- Seals the sheet-steel cover under a robot's base against dust and cleaning water.
- The cover is a 2 mm disc, 362 mm across, held by sixteen M4 screws on a 350 mm circle.
- It closes a 334 mm opening, in a recess 366 mm across whose machined face lies 9 mm above the floor.
- Screw heads are 4 mm high and must stay off the floor.
- The room above holds a grease-filled gear case, so some grease may reach the seal.
- It is opened only for motor service. 400 a year.

Sixteen screws on a 350 mm circle stand 69 mm apart, and a 2 mm sheet bows between them if the seal is stiff. So the gasket is soft NBR, 50 Shore A, which also stands grease. It is 2 mm thick and squeezed to 1.6.

The stack under the recess is then 1.6 + 2 + 4 = 7.6 mm, which keeps the screw heads 1.4 mm off the floor.

The ring runs from 336 to 362 mm: flush with the cover outside, 1 mm back from the opening inside. The 4.5 mm screw holes keep 3.75 mm of rubber outside them and 4.75 mm inside. A flat ring with round holes is one stroke of a steel-rule die, which costs little enough for 400 a year.

The model, in build123d:

```python
"""Floor gasket."""

import math
from types import SimpleNamespace as Sizes
from build123d import *

SOFT_GASKET = 2
METRIC = {3: (0.5, 5.5, 2.5, 3.4), 4: (0.7, 7, 3, 4.5), 5: (0.8, 8.5, 4, 5.5), 6: (1.0, 10, 5, 6.6),
          8: (1.25, 13, 6, 9), 10: (1.5, 16, 8, 11), 12: (1.75, 18, 10, 13.5)}
FLOOR_COVER = Sizes(d=362, seat=366, z=9, pcd=350, screws=16, thick=2, opening=334)


def polar(r, angle):
    return r * math.cos(math.radians(angle)), r * math.sin(math.radians(angle))


def ring(pcd, count, start=0):
    return [polar(pcd / 2, start + 360 * k / count) for k in range(count)]


FLOOR_SCREWS = ring(FLOOR_COVER.pcd, FLOOR_COVER.screws, 180 / FLOOR_COVER.screws)


def floor_outline(opening=0):
    with BuildSketch() as sketch:
        Circle(FLOOR_COVER.d / 2)
        if opening:
            Circle(opening / 2, mode=Mode.SUBTRACT)
        with Locations(*FLOOR_SCREWS):
            Circle(METRIC[4][3] / 2, mode=Mode.SUBTRACT)
    return sketch.sketch


sketch = floor_outline(FLOOR_COVER.opening + 2)
thick = SOFT_GASKET

with BuildPart() as piece:
    extrude(sketch, thick)

result = piece.part
```
